- Two of these carry the tyres that drive a small floor robot.
- Positions are along the axle from the tyre's mid-plane; outboard is positive.
- Tyre: rubber, 20 mm outside, 15.9 mm bore, 4 mm wide. Inside it has a central groove 0.5 mm deep and about 1 mm wide, interrupted by two opposite lugs 2.95 mm wide.
- Axle: 2 mm steel, knurled, ending at +1.3 with a 0.3 mm chamfer at 45°.
- Bearing wall: outer face at −2.4. Leave 0.25 mm of end play.
- Worst load on one wheel: 2.5 N down and 15 mN·m, when the tyre slips at a wall.
- Hair, grit and damp from the floor.
- 400,000 a year.

The tyre must neither creep round the rim nor walk off it. A bead 0.5 mm high runs round the 16 mm rim and fills the tyre's groove. Two 3 mm gaps in the bead take the tyre's lugs, so torque passes by shape and not by friction alone.

Acetal hardly swells in damp. The hub's end rubs on the bearing wall, which is acetal too, so wear there has to be tested. That end stands at −2.15, 0.15 mm proud of the rim, so only the small hub touches.

The bore is 1.94 mm, a press fit on the knurled axle. A cone at its end stops on the axle's tip at +1.3 and sets the track without a gauge. A 1.2 mm hole runs on to the outer face.

The rim is 1.2 mm thick and joined to the hub by a 1.2 mm web, so the moulding cools evenly. The injection mould parts on the bead, which lets it form without slides.

The part in CadQuery (millimetres):

```python
"""Drive wheel."""

import math
import cadquery as cq

THIN = 1.2
LEAD_IN = 0.3
WHEEL_R, WHEEL_X, WHEEL_W, RIM_R = 10, 11.5, 4, 8
END_PLAY = 0.25
AXLE_WALL_X = (7.7, 9.1)
SHAFT_D = 2
TIGHT = 0.06
VENT_D = 1.2
AXLE_L = 25.6


def turned(*outline):
    """An outline of (r, z) turned about z."""
    return cq.Workplane("XZ").polyline(outline).close().revolve(360, (0, 0), (0, 1))


def press_bore(mouth, end, out):
    """For a wheel on the end of a shaft: a lead-in, a cone on which the shaft's chamfer stops at end, and a hole for an anvil pin."""
    r, way = (SHAFT_D - TIGHT) / 2, math.copysign(1, end - mouth)
    cone = lambda radius: (radius, end + way * (SHAFT_D / 2 - LEAD_IN - radius))
    return turned((0, mouth), (r + LEAD_IN, mouth), (r, mouth + way * LEAD_IN), cone(r), cone(VENT_D / 2), (VENT_D / 2, out), (0, out))


def bead_keys(width, r):
    """Two gaps in the rim's bead, which lugs of the tyre fill."""
    return cq.Workplane("XY").box(width, 2 * WHEEL_R - 1, 2).cut(cq.Workplane("XY").cylinder(2, r))


half, hub = WHEEL_W / 2, AXLE_WALL_X[1] + END_PLAY - WHEEL_X
result = (
    turned((0, hub), (2.4, hub), (2.4, -0.6), (RIM_R - THIN, -0.6), (RIM_R - THIN, -half), (RIM_R, -half), (RIM_R, -0.6), (RIM_R + 0.5, -0.4),
           (RIM_R + 0.5, 0.4), (RIM_R, 0.6), (RIM_R, half), (RIM_R - THIN, half), (RIM_R - THIN, 0.6), (2.4, 0.6), (2.4, half), (0, half))
    .cut(bead_keys(3, RIM_R))
    .cut(press_bore(hub, AXLE_L / 2 - WHEEL_X, half))
)
```
